- One of four equal spacers that carry a robot's cargo frame above its base.
- Lower plate: top face is the datum. Upper plate: underside 78 mm higher. Both are 5 mm thick with 6.6 mm holes for M6 × 16 screws.
- Posts stand at the corners of a rectangle, 168 mm sideways by 76 mm fore and aft.
- The frame with cargo weighs 46 kg. Its centre is 0.42 m above the datum and 62 mm ahead of the rectangle's middle.
- Hardest braking: 3.2 m/s².
- A cover's wall comes within 12 mm of the rear posts' axes. Its floor lies on the lower plate and has a 21 mm hole for each post.
- Dry, indoors. 6,000 a year.

Braking gives 46 × 3.2 × 0.42 = 62 N m, and the overhanging weight adds 46 × 9.81 × 0.062 = 28. Across 76 mm, shared by two posts a row, that is about 590 N each. With the weight itself, a front post is pressed with 700 N and a rear one pulled with 480.

The posts are plain round bar, 20 mm across, in 6061-T6. That leaves 2 mm to the cover's wall, and 0.5 mm all round in the holes of its floor. The direct stress is only 700 / 286 = 2.45 MPa beside the thread; the diameter serves for broad end faces that keep the frame from rocking.

Both ends are faced, chamfered 0.5 mm and tapped M6, 15 mm deep. The screws enter 11 mm. The ends are alike, so a post can't be fitted upside down. Turning suits it, since only the length of 78 mm has to match among the four.

The part in CadQuery (millimetres):

```python
"""Neck post."""

import cadquery as cq

SILL_PLATE_Z = 294
POST_D = 20
POST_THREAD, POST_CHAMFER = 15, 0.5
DECK_Z, DECK_T = 211, 5
DECK_TOP = DECK_Z + DECK_T
d = POST_D
length = SILL_PLATE_Z - DECK_TOP

result = (
    cq.Workplane("XY")
    .circle(d / 2)
    .extrude(length)
    .edges("%CIRCLE")
    .chamfer(POST_CHAMFER)
    .faces(">Z")
    .workplane()
    .cboreHole(5, 6, POST_THREAD, POST_THREAD + 4)
    .faces("<Z")
    .workplane()
    .cboreHole(5, 6, POST_THREAD, POST_THREAD + 4)
)
```
